- A rotor arm: it holds a bought ball fitting with a turbo nozzle, and feeds it about 17 L/min at up to 250 bar.
- Measured outward from the rotor's axis, the hub's G1/4 port has a 21 mm spot face at 21, with a bonded seal 2 thick on it. Its thread runs in to 9.
- The fitting's G1/4 female port opens at 78; its ball's centre is to stand at 96, and the port is free to 87. The fitting has a 19 mm hexagon.
- The arm is tightened in the hub to 25 N m. Thread locker holds the thread in the hub, and thread sealant the one in the fitting.
- The nozzle pushes on the ball's centre with 51 N, leaning 22° off the arm.
- Sewage and grit, 220 rpm.
- 60 a year.

Both ends are G1/4 threads and all between them is round, so this is one piece of 316 bar, turned and drilled from both ends. It has no flats: the ball fitting's hexagon tightens it, once the sealant has set between them.

It is 76 mm long, from 11 to 87. A collar of 20 mm, 2.5 thick, seats on the bonded seal.

The bore is 6.5, where the water runs at about 8.5 m/s. The weakest place is the relief behind the stud, 11.3 across. There 250 bar gives a hoop stress of about 50 MPa, and the nozzle's side push, 51 × sin 22° = 19 N at 73 mm, bends it with 11 MPa. Tightening pulls harder: 25 / (0.2 × 0.0132) = 9.5 kN over 67 mm² is 141 MPa. About half the torque is lost under the collar; the other 12.5 N m twist the relief with 50 MPa. Together that is √(141² + 3 × 50²) = 165 MPa, still under the 205 or so at which 316 yields. So a slim 13.5 shank is enough.

The model, in build123d:

```python
"""Turbo stem. Z points outward along the arm; z = 0 is the inner end, 11 from the rotor's axis."""

from build123d import *

EDGE = 0.5  # chamfer of turned edges
G14 = (13.16, 1.337, 11.8)
SWIVEL_D = 80
ARM_STUD_L, ARM_BORE = 12, 6.5  # ISO 1179 G1/4 studs
ARM_RELIEF = (11.3, ARM_STUD_L - 2.5, ARM_STUD_L)
ARM_COLLAR_D, ARM_COLLAR_Z = 20, ARM_STUD_L + 2.5  # seats on the bonded seal
STEM_D = 13.5
STEM_L = 76
STEM_END_L = 13.5


def contour(*corners, bore=False):
    """A turned contour as (diameter, z) from rear to front; a third number chamfers that corner."""
    face = 1000 if bore else -1000
    path = [(corners[0][0] + face, corners[0][1]), *corners, (corners[-1][0] + face, corners[-1][1])]
    points = []
    for before, (d, z, *size), after in zip(path, path[1:], path[2:]):
        for other in (before, after) if size else ():
            way = Vector((other[0] - d) / 2, other[1] - z).normalized() * size[0]
            points.append((d + 2 * way.X, z + way.Y))
        if not size:
            points.append((d, z))
    return points


def half_section(outside, bore=None, grooves=()):
    """The sketch of a turned piece, to revolve about Z. Grooves are (root diameter, from, to)."""
    bore = bore or [(0, outside[0][1]), (0, outside[-1][1])]
    with BuildSketch(Plane.XZ) as section:
        Polygon(*[(d / 2, z) for d, z in outside + bore[::-1]], align=None)
        for root, start, end in grooves:
            with Locations((root / 2, start)):
                Rectangle(SWIVEL_D, end - start, align=Align.MIN, mode=Mode.SUBTRACT)
    return section.sketch


ARM_STUD = [(G14[0], 0, 1), (G14[0], ARM_STUD_L), (ARM_COLLAR_D, ARM_STUD_L)]
STEM_OUTSIDE = contour(
    *ARM_STUD, (ARM_COLLAR_D, ARM_COLLAR_Z, EDGE), (STEM_D + 2, ARM_COLLAR_Z), (STEM_D, ARM_COLLAR_Z + 1),
    (STEM_D, STEM_L - STEM_END_L - 1), (G14[0], STEM_L - STEM_END_L), (G14[0], STEM_L, 1))

with BuildPart() as stem:
    revolve(half_section(STEM_OUTSIDE, grooves=[ARM_RELIEF]), Axis.Z)
    Hole(ARM_BORE / 2)

result = stem.part
```
